An operator moves a drill head along its arm by a handwheel, whose 15.95 mm shaft comes out through the head's rear wall. This pinion sits on the shaft's end and drives an idler of 24 teeth, module 2, 20°. Taking the wall's rear face as datum, the idler's teeth lie 42 to 56 mm behind it, on an axis 40 mm from the shaft's. The shaft ends at 56 mm and has a 5 mm cross hole at 25 mm. The pinion must also keep the shaft from being pulled out forwards. Allow 200 N at the handwheel's 106 mm radius, which is 21 N m. Some chips and oil get in; 120 a year.

Centres of 40 mm at module 2 leave 16 teeth. They stand 43 mm behind the wall, while the pin is at 25 and the wall itself must stop the shaft. So the pinion becomes a long sleeve that starts just behind the wall and carries its teeth at the far end, from 43 to 57 mm. If the shaft is pulled, the sleeve's face meets the wall.

The sleeve is 26 mm across, just under the 27 mm root of the teeth, so the hob runs out over it freely. It leaves 5 mm of wall round the 16 mm bore for the cross pin.

At 21 N m the teeth carry 1.3 kN. Over the 13 mm that overlaps the idler this gives about 170 MPa at the root, and the 5 mm pin sees 67 MPa in double shear. C45 turned from bar and left unhardened carries both at hand speed.

CAD program (FreeCAD, mm):

```python
"""Traverse pinion. z = 0 is the wall's rear face, and z points forwards: what lies behind the wall has a negative z."""

import math
import FreeCAD as App
import Part
from FreeCAD import Vector


def heading(start, end):
    return math.degrees(math.atan2(end[1] - start[1], end[0] - start[0]))


def centres(module, teeth):
    return module * sum(teeth) / 2


def meshed(driver, driven, teeth, turn=0):
    """How far the driven gear is turned, so that a gap faces the driver's tooth."""
    line = heading(driver, driven)
    return (line + 180 - ((turn - line) * teeth[0] + 180) / teeth[1]) % (360 / teeth[1])


BACKLASH = 0.08  # times the module
RACK_FROM = 470
RACK_PITCH_Z = -121
HEAD_X = 682
FEED_AXIS = (-26, -159)
TRAVERSE_GEARS = (2, (16, 24))
IDLER_RISE = RACK_PITCH_Z - TRAVERSE_GEARS[1][1] - FEED_AXIS[1]
TRAVERSE_IDLER = (FEED_AXIS[0] - math.sqrt(centres(*TRAVERSE_GEARS) ** 2 - IDLER_RISE**2), FEED_AXIS[1] + IDLER_RISE)
IDLER_TURN = 90 - math.degrees((RACK_FROM + math.pi - HEAD_X - TRAVERSE_IDLER[0]) / TRAVERSE_GEARS[1][1])
TRAVERSE_PINION_TURN = meshed(TRAVERSE_IDLER, FEED_AXIS, TRAVERSE_GEARS[1][::-1], IDLER_TURN)


def spot(r, angle):
    return Vector(r * math.cos(math.radians(angle)), r * math.sin(math.radians(angle)), 0)


def teeth_of(module, teeth):
    """The section of a 20 degree involute gear, with a tooth on +x."""
    pitch, pressure = module * teeth / 2, math.radians(20)
    base, tip, root = pitch * math.cos(pressure), pitch + module, pitch - module * 1.25
    thick = module * (math.pi / 2 - BACKLASH)
    radii = (base, base + 0.4 * (tip - base), tip)
    half = []
    for r in radii:
        a = math.acos(base / r)
        half.append(math.degrees(thick / (2 * pitch) + math.tan(pressure) - pressure - math.tan(a) + a))
    edges = []
    step = 360 / teeth
    for k in range(teeth):
        middle = k * step
        rising = [spot(r, middle - a) for r, a in zip(radii, half)]
        falling = [spot(r, middle + a) for r, a in zip(radii, half)][::-1]
        foot = spot(root, middle + half[0])
        edges += [
            Part.makeLine(spot(root, middle - half[0]), rising[0]),
            Part.Arc(*rising).toShape(),
            Part.Arc(rising[-1], spot(tip, middle), falling[0]).toShape(),
            Part.Arc(*falling).toShape(),
            Part.makeLine(falling[-1], foot),
            Part.makeLine(foot, spot(root, middle + step - half[0])),
        ]
    return Part.Face(Part.Wire(edges))


pinion = Part.makeCylinder(13, 45.9, Vector(0, 0, -46))
gear = teeth_of(TRAVERSE_GEARS[0], TRAVERSE_GEARS[1][0]).extrude(Vector(0, 0, 14))
gear.translate(Vector(0, 0, -57))
pinion = pinion.fuse(gear).removeSplitter()
pinion = pinion.cut(Part.makeCylinder(8, 56.9, Vector(0, 0, -57)))

# lead-ins at both ends of the bore and at the free end of the sleeve
rims = [e for e in pinion.Edges if len(e.Vertexes) == 1 and abs(e.CenterOfMass.z + 43) > 0.1]
pinion = pinion.makeChamfer(0.5, rims)

cross_hole = Part.makeCylinder(2.5, 28, Vector(0, 14, -25), Vector(0, -1, 0))
cross_hole.rotate(Vector(0, 0, 0), Vector(0, 0, 1), -TRAVERSE_PINION_TURN)
pinion = pinion.cut(cross_hole)

result = pinion
Part.show(result)
```
